- Links a rover arm's elbow to its gripper.
- Distances run from the elbow axis. At the elbow, a flat pad lies from 50 to 93 mm, with two M5 threads at 60 and 84 on the middle line, square to the pad.
- At the other end, the gripper has a socket 25.4 mm square, from 198 to 222 mm. One M4 bolt crosses it at 210 mm, in the same direction as the M5 screws.
- The gripper must not turn about the arm's length.
- Two leads, 3 mm and 1.3 mm thick, run from elbow to gripper and need protection from rocks.
- Load: 60 N at the jaws, 368 mm out, in the plane of the elbow's swing.
- Sun and sand. Light. One a year.

A square tube answers most of this as bought: it lies flat on the pad, can't turn in the square socket, and hides the leads. I take 25 x 25 mm with a 2 mm wall, in 6061, and saw it to 172 mm. It then runs from the start of the pad to the bottom of the socket.

At the outer M5 screw the load bends it with 60 x (368 - 84) = 17 N m. The section has about 1,300 mm³, so the stress is 13 MPa. The screw holes lie near the neutral line and hardly matter. It weighs about 85 g.

The M5 screws clamp only the wall on the pad. A bolt through both walls would squeeze the tube. So the far wall has 10.5 mm holes that let head and key through, and the near wall has 5.5 mm holes. The gripper's bolt gets a plain 4.5 mm hole through both walls. The socket lies outside them and can't hold them apart, so this bolt serves as a cross pin: it is drawn only snug, with a lock nut.

The holes are drilled in a jig. Powder coating keeps sun and sand off.

CAD program (CadQuery, mm):

```python
"""Forearm tube."""

import cadquery as cq

CLEAR = {3: 3.4, 4: 4.5, 5: 5.5, 6: 6.6}

FORE_L = 270
TUBE = 25
TUBE_WALL = 2
TUBE_START = 50
TUBE_SCREWS = (60, 84)
SOCKET, SOCKET_BOLT = (-72, -48), -60  # from the jaw pivots

TUBE_END, TUBE_ACCESS = FORE_L + SOCKET[1], 10.5

top = cq.Workplane("XY", origin=(0, 0, TUBE / 2))

tube = (
    cq.Workplane("YZ", origin=(TUBE_START, 0, 0))
    .rect(TUBE, TUBE)
    .extrude(TUBE_END - TUBE_START)
    .edges("|X")
    .fillet(1)
    .faces(">X")
    .workplane()
    .rect(TUBE - 2 * TUBE_WALL, TUBE - 2 * TUBE_WALL)
    .cutThruAll()
    .copyWorkplane(top)
    .pushPoints([(x, 0) for x in TUBE_SCREWS])
    .cboreHole(CLEAR[5], TUBE_ACCESS, TUBE_WALL)
    .copyWorkplane(top)
    .pushPoints([(FORE_L + SOCKET_BOLT, 0)])
    .hole(CLEAR[4])
)

result = tube
```
